Two beams lie across the base of a delivery robot and carry its cabinet. One design must serve both places; 400 are needed a year. Datum: middle of the underside, y along the beam, z up.
- It rests on two wall flanges, y ±32 to ±66, each with an M8 thread at y ±44.
- Cover sheets lie on top at z 50, and take M5 screws at (±8, ±150).
- Steel bushes, 21.8 mm in diameter and 50 long, stand upright through it at y ±196. A cabinet post presses on each with about 650 N; allow three times that for bumps and off-centre loads.
- Under one of the two beams, 6 mm steel plates, 40 mm wide, hang at y ±159.3 and ±232.7. Each pair brings 1.2 kN upwards.
- Cables with 30 mm grommets cross it at y ±100, z 25.

A box section suits a beam that is loaded from above and below and crossed by cables. I saw S235 tube of 40 x 50 x 3 mm to 480 mm, which covers the outer hanging plates by 4 mm. Bushes and plates can be welded to it directly.

The M8 screws sit inside: a 15 mm hole in the top wall lets the head in, and a 9 mm hole in the bottom wall takes the shank. That is the weakest section. The moment there is 650 x 152 = 99 N m, and about 4,700 mm³ of section modulus remains, so the stress is 21 MPa, or 63 MPa with bumps.

The 22 mm bush holes go through both walls. The 30 mm cable holes lie at mid-height, where they cost little bending strength, with 10 mm left above and below. A 3 mm wall is thin for M5 threads, so the top has countersunk holes for flush rivet nuts.

CAD program (FreeCAD, mm):

```python
"""Cross beam."""

import FreeCAD as App
import Part
from FreeCAD import Vector

SIDES = (-1, 1)  # the two directions along an axis
UP = Vector(0, 0, 1)
FREE = {3: 3.4, 4: 4.5, 5: 5.5, 6: 6.6, 8: 9.0, 10: 11.0}  # clearance holes
WALL_TOP = 162
WALL_SCREW_Y = 44
BEAM_W, BEAM_H, BEAM_T, BEAM_L, BEAM_BUSH_D = 40, 50, 3, 480, 22  # cross beams under the posts
WAY_D, WAY_Y, WAY_Z = 30, 100, 187  # cable ways through the beams; WAY_Z and WALL_TOP are heights above the ground
DECK_SCREW_Y, DECK_SCREW_DX = 150, 8  # deck and lids meet on the beams
ROCKER_Y, ROCKER_T = 192, 8  # inner face and thickness of the arm that swings between the hanging plates; the posts stand over its middle
POST_Y = ROCKER_Y + ROCKER_T / 2
RIVET_NUT = {4: (6, 7, 9, 5), 5: (7, 8, 10, 5.5)}  # blind rivet nuts as set: hole, head, length, thread


def corners(size):
    return [(sx * size[0] / 2, sy * size[1] / 2) for sx in SIDES for sy in SIDES]


def level(points, z):
    return [Vector(x, y, z) for x, y in points]


def drill(shape, places, d, depth, way=UP):
    """Holes with their mouths at the places, facing along way."""
    return shape.cut([Part.makeCylinder(d / 2, depth, p, -way) for p in places])


def sunk_holes(shape, places, d, head, depth):
    shape = drill(shape, places, d, depth)
    return shape.cut([Part.makeCone(head / 2, d / 2, (head - d) / 2, p, -UP) for p in places])


def rivet_holes(shape, places, m, wall):
    """Countersunk, so that the nut's head lies flush in the tube's wall."""
    return sunk_holes(shape, places, *RIVET_NUT[m][:2], wall)


def rounded_bar(w, h, length, radius, z):
    """A bar along y with rounded long edges, its underside at height z."""
    bar = Part.makeBox(w, length, h, Vector(-w / 2, -length / 2, z))
    long_edges = [e for e in bar.Edges if abs(e.Length - length) < 1e-6]
    return bar.makeFillet(radius, long_edges)


def box_tube(w, h, wall, length):
    outside = rounded_bar(w, h, length, 2 * wall, 0)
    inside = rounded_bar(w - 2 * wall, h - 2 * wall, length, wall, wall)
    return outside.cut(inside)


BEAM_WAYS = [Vector(BEAM_W / 2, s * WAY_Y, WAY_Z - WALL_TOP) for s in SIDES]
BEAM_NUTS = level(corners((2 * DECK_SCREW_DX, 2 * DECK_SCREW_Y)), BEAM_H)

beam = box_tube(BEAM_W, BEAM_H, BEAM_T, BEAM_L)
beam = drill(beam, level([(0, s * POST_Y) for s in SIDES], BEAM_H), BEAM_BUSH_D, BEAM_H)
beam = drill(beam, level([(0, s * WALL_SCREW_Y) for s in SIDES], BEAM_H), 15, BEAM_T)  # lets the screw's head in
beam = drill(beam, level([(0, s * WALL_SCREW_Y) for s in SIDES], BEAM_T), FREE[8], BEAM_T)
beam = rivet_holes(beam, BEAM_NUTS, 5, BEAM_T)
beam = drill(beam, BEAM_WAYS, WAY_D, BEAM_W, Vector(1, 0, 0))

result = beam
Part.show(result)
```
